- Job: lead a chip card (85.6 x 54 x 0.76 mm), pushed in by hand without looking, into a reader inside an instrument.
- Datum: x from the centre plane, y from the instrument's front, z from the bench.
- Reader: front face at y 24; mouth 54.5 wide and 1.2 high, centred at z 38.
- Housing: front wall 3.5 thick, with a notch 79.5 wide that is open downwards and ends at z 40.1. The guide fills the notch below the card.
- Base: two bosses at (±35.5, 17), tops at z 37.5, with holes for 3.5 mm tapping screws. The base's front wall, from y 5.6 to 8.7, is cut down to z 26.5 under the guide; the base's floor is at z 21.
- Load: card pushed with up to 10 N.
- Indoors, wiped with ethanol, visible from the front.
- 1,500 a year.

A card offered a few millimetres off must still find a mouth only 1.2 mm high, so the guide is a funnel. It narrows from about 59 mm wide at the front to 54.3 x 1.1 mm at its rear end, 0.6 mm before the reader. The sides and roof close in at 5.5 degrees; the floor is nearly level, so the card slides flat.

The roof starts at y 4.6, behind the housing's wall. In front of that the housing's own edge bounds the slot, and the housing can be lowered over the guide.

It is moulded in PC-ABS V0 to match the covers. The underside is hollow, leaving a front wall of about 2 mm and a floor of similar thickness. Two 2 mm pads with 3.8 mm holes sit on the base's bosses. The funnel lies across the mould's opening, so one slide forms it.

The part in CadQuery (millimetres):

```python
"""Card guide."""

from math import radians, tan
import cadquery as cq

RIM_Z = 27
CARD_Z, GUIDE_W, GUIDE_TOP = 38, 78, 39.5
GUIDE_END, GUIDE_ROOF, CARD_GAP, FUNNEL = 23.4, 4.6, 1.1, 5.5  # the roof begins behind the housing's wall
GUIDE_SCREWS = [(-35.5, 17), (35.5, 17)]
READER_W = 54.5


def lean(height, angle):
    return abs(height) * tan(radians(angle))


def rib(length, width, root, end, draft=0.5):
    """A drafted rib or pocket along z, length x width at its free end."""
    more = lean(end - root, draft)
    return (
        cq.Workplane("XY")
        .workplane(offset=root)
        .rect(length + 2 * more, width + 2 * more)
        .workplane(offset=end - root)
        .rect(length, width)
        .loft(ruled=True)
    )


def mirrored(half):
    """An outline that is symmetric about x = 0, from its right half."""
    return [*half, *[(-x, y) for x, y in reversed(half)]]


def card_guide_room():
    room = rib(GUIDE_W + 20, 40, RIM_Z, CARD_Z - 2.7, 1).translate((0, 22.5, 0))
    for x, y in GUIDE_SCREWS:
        room = room.union(rib(8.2, 30, RIM_Z, GUIDE_TOP - 2, 1).translate((x, y + 10, 0)))
    return room


def card_funnel():
    """Narrows to the reader's mouth; ISO 7810 card, 54 x 0.76."""
    funnel = cq.Workplane("XZ", origin=(0, GUIDE_END + 0.2, 0))
    for before in (0, 45):
        half, floor = READER_W / 2 - 0.1 + lean(before, FUNNEL), CARD_Z - CARD_GAP / 2 - lean(before, 0.7)
        outline = mirrored([(half, floor), (half, CARD_Z + CARD_GAP / 2 + lean(before, FUNNEL))])
        funnel = funnel.workplane(offset=before).polyline(outline).close()
    return funnel.loft(ruled=True)


roof_plane = cq.Plane(
    origin=(0, GUIDE_END, CARD_Z + CARD_GAP / 2 + 2),
    xDir=(1, 0, 0),
    normal=(0, lean(1, FUNNEL), 1),
)
above_roof = cq.Workplane(roof_plane).rect(2 * GUIDE_W, 2 * GUIDE_W).extrude(20)
screw_holes = cq.Workplane("XY").pushPoints(GUIDE_SCREWS).circle(1.9).extrude(GUIDE_TOP + 1)

result = (
    rib(GUIDE_W - 0.4, GUIDE_END - 0.6, RIM_Z, GUIDE_TOP, 1)
    .translate((0, (0.6 + GUIDE_END) / 2, 0))
    .union(
        rib(63, GUIDE_END - GUIDE_ROOF - 0.2, GUIDE_TOP, GUIDE_TOP + 4, 1)
        .translate((0, (GUIDE_ROOF + GUIDE_END - 0.2) / 2, 0))
    )
    .cut(above_roof)
    .cut(card_guide_room())
    .cut(card_funnel())
    .cut(screw_holes)
)
```
